- One of two identical halves of the flat vacuum case of a hand-operated gate valve. They meet on the mid-plane and enclose a space 188 mm wide and 31 mm high.
- Datum: the port's axis, square to the broad wall. The end plate's inner face is 92 mm to one side. On the other side a body flange surrounds the case from 259 to 267 mm.
- A port flange with a 170 mm spigot is joined leak-tight to the broad wall, on the datum.
- Six wheels, 30.4 mm in diameter, roll between the broad walls. Their outer faces are 187.4 mm apart, with edges rounded to 3.5 mm. Near the port, four of them press with up to 3.6 kN / 4 = 0.9 kN each.
- 1 bar outside, 1e-9 mbar inside, baked at 150 °C.
- Room: 250 mm across, 120 mm along the port's axis.
- 800 a year, which won't carry costly tooling.

The wall has to resist the air over a wide flat area and also serve as a track. I chose 304 sheet, laser cut and bent into a channel: it welds to stainless flanges, stands the bake and needs no costly tooling.

- **3 mm wall.** The largest free panel, from port to body flange, is about 174 × 188 mm. As a clamped plate it sees 0.34 × 0.1 MPa × 174² / 3² = 114 MPa. At 2 mm it would be 257 MPa, above 304's yield of about 205 MPa.
- **Split at half height.** Each channel is 18.5 mm deep outside, so the seams run along the narrow sides, off the broad walls where the wheels roll.
- **3 mm inside bend radius.** It equals the sheet's thickness and stays inside the wheels' 3.5 mm rounding.
- **Port bored last, to 170.1 mm.** Only 6 mm of flat remains between hole and bend, so a hole cut first would be pulled out of round. The 0.1 mm over the spigot keeps the weld gap small.

The model, in build123d:

```python
"""Case half. A channel that lies on its back, the port at the origin."""

from build123d import *

WELD_GAP = 0.1
SPIGOT_D = 170
CASE_W, CASE_T, WALL, BEND_R = 194, 37, 3, 3
END_X = 92
MOUTH_X = -259
SOCKET = 8  # the case's seat in the body flange
ROOM_W, ROOM_T = CASE_W - 2 * WALL, CASE_T - 2 * WALL
CASE_X = MOUTH_X - SOCKET
CUT = Mode.SUBTRACT

with BuildPart() as half:
    with BuildSketch(Plane.YZ.offset(CASE_X)):
        with Locations((0, CASE_T / 2)):
            RectangleRounded(CASE_W, CASE_T, BEND_R + WALL)
            RectangleRounded(ROOM_W, ROOM_T, BEND_R, mode=CUT)
    extrude(amount=END_X - CASE_X)
    split(bisect_by=Plane.XY.offset(CASE_T / 2), keep=Keep.BOTTOM)
    Hole((SPIGOT_D + WELD_GAP) / 2)

result = half.part
```
